Two miniature circuit breakers, each 17.8 mm wide, stand side by side in an electrical appliance and clip to this short rail by their standard feet for the EN 60715 top-hat section, 35 x 7.5 x 1 mm. The rail is fixed to the face of an upright steel post 50 mm wide, which has two M4 threads on a level line, 30 mm apart; the screws' heads with washers are 3.1 mm high and must not touch the breakers. A finger pushes each toggle up or down with about 15 N, 78 mm in front of the rail's face; use is dry and indoors, and 10,000 rails a year are needed.

The standard fixes the section, so what remains is length, fixing and material.

I make it 50 long. That matches the post and leaves about 7 mm beside the pair of breakers, which take 35.6. Two 4.5 holes, 30 apart, go through the trough's floor. The trough is 6.5 deep inside, so the 3.1 high screw heads stay 3.4 below the breakers.

A push on a toggle tries to tip its breaker: 15 x 78 = 1170 N mm, or 33 N at the lips, 35 apart. Each lip stands out 4 mm, so 17.8 mm of 1 mm steel bends at about 45 MPa, which mild steel takes easily.

Galvanised strip needs no coating afterwards. The rail is pierced, its lips wiped down and its walls up with 0.8 inside radii, and it is parted to length in the same tool.

The part in build123d (millimetres):

```python
"""Breaker rail."""

from build123d import *

SHEET_T = 1  # the rail's thickness
CLEAR = {3: 3.4, 4: 4.5, 5: 5.5, 8: 9}
RAIL_W, RAIL_H, RAIL_TROUGH, RAIL_BEND_R, RAIL_L, RAIL_SCREW_PITCH = 35, 7.5, 27, 0.8, 50, 30


def both_halves(half):
    """A symmetric run of points, from its right half."""
    return [(-across, up) for across, up in reversed(half)] + half


def strip_section(plane, points, t, radius):
    """The edge of a bent strip t thick, whose middle runs through the points."""
    with BuildSketch(plane) as section:
        with BuildLine():
            FilletPolyline(*points, radius=radius + t / 2)
        trace(line_width=t)
    return section.sketch


t = SHEET_T
half = [((RAIL_TROUGH - t) / 2, t / 2 - RAIL_H), ((RAIL_TROUGH - t) / 2, -t / 2), (RAIL_W / 2, -t / 2)]
with BuildPart() as rail:
    extrude(strip_section(Plane.YZ, both_halves(half), t, RAIL_BEND_R), RAIL_L / 2, both=True)
    with GridLocations(RAIL_SCREW_PITCH, 0, 2, 1):
        Hole(CLEAR[4] / 2)

result = rail.part
```
